The body of a spring cylinder that relieves a robot's shoulder is wanted, 300 times a year. Two welded trunnions carry it at mid-length, and their axis is the datum. The side walls that it hangs between stand 135 mm from its centreline on one side and 132 mm on the other. Springs 212 mm across lie inside and push with up to 21.6 kN on a welded front head, whose spring seat is 348 mm ahead of the datum and 7 mm inside the front end. A guided piston slides behind the springs: its rear face goes back to 342 mm behind the datum, and its front rim comes forward to 64 mm behind it. The rear is closed by a removable cover, which takes up to 8 kN of spring force, but only while the rod is unpinned for assembly or service. Each trunnion brings 10.8 kN into the wall at a lever of 34.5 mm. The cylinder must breathe through an M10 × 1 filter plug.

A piston needs a smooth, round bore, and honed S355 tube is sold with one. Sawing it to length is then nearly all the work, and S355 welds well to trunnions and head.

I take 240 mm outside and 220 mm inside. That leaves 4 mm round the springs, 15 mm to one side wall and 12 mm to the other. The length is 710 mm, 355 mm each way from the trunnions: the front end meets the head, and the rear leaves 13 mm behind the piston.

The spring force stretches the wall by only 21,600/7,226 = 3 MPa. The 10 mm are there for the trunnion welds and for eight M5 threads in the rear end, which keep 2.5 mm of steel on either side. M5 is enough because the cover takes at most 8 kN, or 1 kN a screw, and only while the rod is unpinned.

The breather thread sits on a small milled flat 40 mm behind the trunnion axis, which the piston does not reach in its working travel.

The model, in CadQuery:

```python
"""Barrel. The origin is the middle of the trunnion axis, which lies along x; z points forward to the head, so the rear end lies toward DOWN, not REAR."""

import math
import cadquery as cq

PITCH = 0.8  # ISO 261 coarse
PLUG_THREAD = 10  # the breather's thread, M10 x 1
BARREL_D, BARREL_WALL, BARREL_END = 240, 10, 355
BARREL_BORE = BARREL_D - 2 * BARREL_WALL
BARREL_SCREWS = 8
BARREL_PLUG = (0, 1 - BARREL_D / 2, -40)

barrel = (
    cq.Workplane("XY")
    .circle(BARREL_D / 2)
    .circle(BARREL_BORE / 2)
    .extrude(BARREL_END, both=True)
)

# breather face
breather = cq.Workplane("XZ", origin=BARREL_PLUG)
barrel = barrel.cut(breather.circle(30 / 2).extrude(2))

# breather
barrel = barrel.cut(breather.circle(PLUG_THREAD / 2).extrude(-13))

# end plate screws
d, depth = 5, 11
drill_d, drill_depth = d - PITCH, depth + 2.5 * PITCH
tip = drill_d / 2 * math.tan(math.radians(20))
tap = (
    cq.Workplane("XZ")
    .polyline([
        (0, 0),
        (d / 2, 0),
        (d / 2, depth),
        (drill_d / 2, depth),
        (drill_d / 2, drill_depth),
        (0, drill_depth + tip),
    ])
    .close()
    .revolve(360, (0, 0), (0, 1))
    .val()
)
screws = (
    cq.Workplane("XY", origin=(0, 0, -BARREL_END))
    .polarArray((BARREL_D - BARREL_WALL) / 2, 22.5, 360, BARREL_SCREWS)
    .eachpoint(lambda loc: tap.moved(loc), useLocalCoordinates=True)
)
barrel = barrel.cut(screws)

result = barrel
```
